- Left half of a toy horse's flowing tail, about 35 mm long, fixed in the rump.
- Datum: axis of the post that carries the tail, on the horse's middle plane; Z to the left, the tail running toward -X.
- Post: 2 mm across, from Z 2.2 to Z 0.15, standing on a 3.6 mm boss whose face is at Z 2.2.
- The tail leaves the body through an opening centred on X -0.5, Y -4.5. It is 5.6 mm wide along X, narrowing to 5.3 mm at its full depth of Z 2.3.
- The right half meets this one at Z 0 and has a 1.5 mm press hole, 1.25 mm deep, at X -20, Y 0.
- Only handling loads. Must not come out in a child's hand.
- 100,000 a year.

Half a tail has a flat back, so it draws from a plain two-part tool: injection moulded ABS, parted on that back. The outside is a pillow 2.2 mm high with rounded edges, and two grooves, 1 mm wide and 0.4 mm deep, suggest strands.

The root ends in an eye that goes over the rump's post, with three crush ribs in a bore that otherwise clears it. The neck below the eye is narrower than the opening. The post takes any pull on the tail, and the closed body keeps the eye on the post, so no glue is needed. A 1.5 mm peg, 1.1 mm long, at X -20 enters the right half and keeps the seam shut far from the root.

CAD program (CadQuery, mm):

```python
"""Left tail."""

from math import atan2, cos, degrees, radians, sin, tan
import cadquery as cq

DRAFT = 1.5
CRUSH, CRUSH_ROOM = 0.14, 0.08  # a press hole lies under its peg across its crush ribs, and over it between them
CRUSH_R, CRUSH_CREST = 0.1, 0.02  # a half round rib with this much off its crest yields at about 12 N a mm: 4 N a mm to push on, and 26 MPa in a stud's wall
LEAD = 0.3  # lead-in chamfer
PEG_D = 1.5
TAIL = [(0, 2.1, 0.3), (1.9, 0.9, 0.3), (1.7, -2.5, 0.6), (0, -6, 1.2), (-2.8, -8.9, 1.4), (-7, -10, 1.4), (-12, -9.7, 1.4), (-15.5, -7.4, 1), (-18.5, -5.8, 0.6),
        (-20.2, -5, 0.3), (-20.4, -4, 0.3), (-21, -2.9, 0.5), (-23, -2.1, 1), (-26, -1.7, 1.1), (-30, -2.6, 0.7), (-32, -3.1, 0.4), (-32.6, -2.1, 0.4), (-30.5, 0, 0.8),
        (-26, 2.2, 1.3), (-20, 2.9, 1.5), (-15.5, 2.2, 1.5), (-12, 0.5, 1.5), (-9, -1.7, 1.4), (-6, -3.7, 1.2), (-3.5, -3.8, 1), (-2, -2, 0.5), (-1.9, 0.8, 0.3)]
STRANDS = [[(-4, -6.7), (-7.5, -6.9), (-11.3, -4.8), (-14, -1.8)], [(-11.7, -7.3), (-14.5, -5), (-17.5, -2.6)]]
TAIL_HALF, STRAND_W, STRAND_DEPTH = 2.2, 1, 0.4
TAIL_POST_D = 2
TAIL_PEG, TAIL_PEG_LENGTH = (-20, 0), 1.1


def step(point, length, angle):
    return point[0] + length * cos(radians(angle)), point[1] + length * sin(radians(angle))


def aim(start, end):
    return degrees(atan2(end[1] - start[1], end[0] - start[0]))


def headings(spots):
    """The way that a smooth closed curve runs at each of its points."""
    chords = [b - a for a, b in zip(spots, spots[1:] + spots[:1])]
    return [(a * a.Length**-2 + b * b.Length**-2).normalized() for a, b in zip(chords[-1:] + chords[:-1], chords)]


def contour(points, inset=0.0, z=0.0):
    """A smooth closed wire through the points at height z, drawn in by inset (one size, or one for each point)."""
    spots = [cq.Vector(p[0], p[1], z) for p in points]
    normal = cq.Vector(0, 0, sum(a.cross(b).z for a, b in zip(spots, spots[1:] + spots[:1]))).normalized()
    insets = inset if isinstance(inset, list) else [inset] * len(spots)
    moved = [spot + normal.cross(way) * size for spot, way, size in zip(spots, headings(spots), insets)]
    ring, ways = moved + moved[:1], headings(moved) * 2
    run = [0.0]
    for a, b in zip(spots, spots[1:] + spots[:1]):
        run.append(run[-1] + (b - a).Length)
    pace = [(q - p).Length / (b - a) for p, q, a, b in zip(ring, ring[1:], run, run[1:])]
    joints = [*range(0, len(spots) - 1, 4), len(spots)]
    return cq.Wire.assembleEdges([
        cq.Edge.makeSpline(ring[a:b + 1], tangents=[ways[a] * pace[a], ways[b] * pace[b - 1]], parameters=run[a:b + 1], scale=False)
        for a, b in zip(joints, joints[1:])
    ])


def pillow(points, height):
    """Sections of a moulded pad: its wall leaves the base with draft and rounds in to a flat top."""
    last, sections = radians(75), []
    for k in range(6):
        rise, share = height * sin(last * k / 5) / sin(last), (1 - cos(last * k / 5)) / (1 - cos(last))
        insets = [rise * tan(radians(DRAFT)) + share * p[2] for p in points]
        sections.append(contour(points, insets, rise))
    return sections


def stroke(line, width, z=0.0):
    """A band of even width with round ends along a curved line."""
    ways = [aim(a, b) for a, b in zip(line[:1] + line[:-1], line[1:] + line[-1:])]
    left, right = ([step(p, width / 2, way + side) for p, way in zip(line, ways)] for side in (90, -90))
    tip, root = ([step(p, width / 2, way + k) for k in (45, 0, -45)] for p, way in ((line[-1], ways[-1]), (line[0], ways[0] + 180)))
    return contour(left + tip + right[::-1] + root, z=z)


def ribbed_hole(peg, depth):
    """A press hole from z = 0: its bore clears the peg, and three crush ribs alone grip it."""
    ribs = (
        cq.Workplane("XY")
        .polarArray((peg - CRUSH) / 2 + CRUSH_R - CRUSH_CREST, 0, 360, 3)
        .circle(CRUSH_R)
        .extrude(depth)
        .cut(cq.Workplane("XY").circle((peg - CRUSH) / 2).extrude(depth))
    )
    return cq.Workplane("XY").circle((peg + CRUSH_ROOM) / 2).extrude(depth).cut(ribs)


tail = cq.Workplane(obj=cq.Solid.makeLoft(pillow(TAIL, TAIL_HALF)))
for strand in STRANDS:
    band = stroke(strand, STRAND_W, TAIL_HALF - STRAND_DEPTH)
    tail = tail.cut(cq.Workplane(obj=cq.Solid.extrudeLinear(band, [], cq.Vector(0, 0, 1))))
tail = tail.cut(ribbed_hole(TAIL_POST_D, TAIL_HALF))

peg = (
    cq.Workplane("XY")
    .pushPoints([TAIL_PEG])
    .circle(PEG_D / 2)
    .extrude(-TAIL_PEG_LENGTH)
    .faces("<Z")
    .chamfer(LEAD)
)

result = tail.union(peg)
```
